Design the wheel over which a lift truck's mast chain runs.

- Chain: leaf chain BL634 to ISO 4347, pitch 19.05 mm, plates 18 mm deep. Its two runs hang 114 mm apart between their middles.
- Pull: 9.2 kN in each run at the rated load, so 18.5 kN on the wheel. It turns slowly, at about 8 rpm, back and forth.
- Pin: 25 mm, fixed in two hangers with 47 mm between their faces. A 4 mm washer goes at each side.
- Bearings: two sealed 6305, 62 mm outside and 17 mm wide, with a 4 mm spacer between their inner rings.
- The chain must not climb out when it hangs slack.
- Indoors, oiled chain. 600 a year, two per truck.

Runs 114 mm apart and plates 18 mm deep make the tread 96 mm, just over five chain pitches. The chain's plate edges press on it under 18.5 kN, so I turn the wheel from 42CrMo4 and leave it oiled black.

Width follows from the hangers: 47 less two washers is 39, and the wheel takes 38, with 1 mm of play. Flanges of 4 mm leave 30 between them for the chain. They rise 9 mm above the tread, half the chain's depth, and hold it when slack.

Each end has a bearing seat 17 mm deep, turned 0.012 mm under 62 so that the outer ring is tight, as it turns under the load. Between the seats a 4 mm shoulder with a 56 mm bore matches the spacer and keeps the wheel from wandering along its bearings. The profile is the same from both ends.

The part in CadQuery (millimetres):

```python
"""Chain sheave. Tread and width between the flanges to ISO 4347, for leaf chain BL634"""

import cadquery as cq

CHAIN_D = 18
SHEAVE_R = 57
SHEAVE_WIDE = 38
SHEAVE_BEARING = (25, 62, 17)
TIGHT = 0.012  # M7 seat for a turning outer ring


def turned(profile):
    """Revolves corners (radius, z) about z."""
    return cq.Workplane("XZ").polyline(profile).close().revolve(360, (0, 0), (0, 1))


tread = SHEAVE_R - CHAIN_D / 2
rim = SHEAVE_R
flange = 4
tight = TIGHT

seat_d, seat_long = SHEAVE_BEARING[1] - tight, SHEAVE_BEARING[2]
face = SHEAVE_WIDE / 2
half = [(seat_d / 2 - 3, face - seat_long), (seat_d / 2, face - seat_long), (seat_d / 2, face - 0.5), (seat_d / 2 + 0.5, face),
        (rim - 0.5, face), (rim, face - 0.5), (rim, face - flange), (tread, face - flange)]
wheel = turned(half + [(r, -z) for r, z in reversed(half)])

result = wheel
```
